- Role: holds the still finger of a two-finger gripper on one flank of its servo.
- Datum: the servo's shaft axis, at mid-height between its two mounting flanges.
- Servo: flanges 30.5 mm over their outer faces and 35.6 mm wide; the body is 23 mm wide and stands 2.5 mm past each flange's outer face. On this flank each flange has M2.5 places 15 mm out from the axis, 4 mm ahead of it and 13 mm behind.
- Finger: its root is an upright flat, 22 mm out from the axis, 27 mm long and 28 mm tall, centred 5 mm behind the axis. It has four M2.5 screws on a 17 mm square and an upright key in the middle, 4 mm wide and 1 mm high.
- Load: 23 N outward at the fingertip, 108 mm ahead of the axis, when the grip stalls.
- The servo warms to about 50 °C.
- Five pieces a year.

The load turns the saddle about its own middle with 23 × 0.113 = 2.6 N m. Across servo screws 17 mm apart that is 153 N, shared by the upper and lower flange. With a quarter of the 23 N itself, each front hole carries about 82 N.

A U that straddles both flanges takes this evenly. Its lugs are 3 mm thick, which gives about 11 MPa on the hole's edge. I print it solid in PETG and standing on end, so that the whole U lies within each layer and the lugs aren't pulled apart between layers.

The jaw is 30.7 mm wide inside, 0.2 mm over the flanges, with a small lead-in. The web is 3.8 mm thick and clears the flange's edge by 0.4 mm. Nuts for the finger's screws sink 2.2 mm into its inner face, so they don't touch the servo. A 4.3 mm keyway on the outside locates the finger.

The model, in CadQuery:

```python
"""Finger saddle. Sits over the gripper servo's side lugs and carries the fixed finger."""

import math

import cadquery as cq

SERVO_D = 35.5
BODY_W = 23
LUG_Z = 15.25
LUG_PITCH = 17
LUG_ROW = 15
FIRST_LUG = -4
SIDE_LUGS = [(FIRST_LUG + k * LUG_PITCH, s * LUG_ROW) for k in range(3) for s in (1, -1)]
USED_LUGS = SIDE_LUGS[:4]
CLEAR = {2: 2.3, 2.5: 2.8, 3: 3.4}
NUT_AF = 5
NUT_PLAY = 0.3
PRINT_PLAY = 0.3
LEAD_IN = 0.5
STRADDLE_Z = LUG_Z + 0.1  # inner faces of what straddles a servo's flanges; its screws take up the play
FINGER_H = 28
SADDLE_X, SADDLE_L, SADDLE_Y, SADDLE_WEB, SADDLE_LUG_T = 5, 27, 22, 3.8, 3
FINGER_SCREW_PITCH = 17
FINGER_KEY = (4, 1)
SADDLE_NUT_SEAT = 1.6


def mirrored(half):
    """A whole outline from its half on the +y side."""
    return half + [(x, -y) for x, y in reversed(half)]


lip, web = BODY_W / 2 + PRINT_PLAY, SADDLE_Y - SADDLE_WEB
inside = cq.Plane(origin=(SADDLE_X, web, 0), xDir=(1, 0, 0), normal=(0, 1, 0))

# the jaw, with its lead-in
jaw = (
    cq.Workplane("YZ")
    .polyline(mirrored([(web, STRADDLE_Z), (lip + LEAD_IN, STRADDLE_Z), (lip, STRADDLE_Z + LEAD_IN), (0, STRADDLE_Z + LEAD_IN)]))
    .close()
    .extrude(SADDLE_L, both=True)
)
keyway = (
    cq.Workplane("XY")
    .box(FINGER_KEY[0] + PRINT_PLAY, 2 * (FINGER_KEY[1] + PRINT_PLAY), FINGER_H + 1)
    .translate((SADDLE_X, SADDLE_Y, 0))
)
lug_holes = cq.Workplane("XY").pushPoints(USED_LUGS[::2]).circle(CLEAR[2.5] / 2).extrude(SERVO_D, both=True)
finger_holes = (
    cq.Workplane(inside)
    .rarray(FINGER_SCREW_PITCH, FINGER_SCREW_PITCH, 2, 2)
    .circle(CLEAR[2.5] / 2)
    .extrude(SADDLE_WEB)
)
nut_pockets = (
    cq.Workplane(inside)
    .rarray(FINGER_SCREW_PITCH, FINGER_SCREW_PITCH, 2, 2)
    .polygon(6, (NUT_AF + NUT_PLAY) / math.cos(math.pi / 6))
    .extrude(SADDLE_WEB - SADDLE_NUT_SEAT)
)

saddle = (
    cq.Workplane("XY")
    .box(SADDLE_L, SADDLE_Y - lip, 2 * (STRADDLE_Z + SADDLE_LUG_T))
    .translate((SADDLE_X, (lip + SADDLE_Y) / 2, 0))
    .edges("|Z and <Y")
    .fillet(2)
    .edges("|X and >Y")
    .chamfer(1.5)
    .cut(jaw)
    .cut(keyway)
    .cut(lug_holes)
    .cut(finger_holes)
    .cut(nut_pockets)
)

result = saddle
```
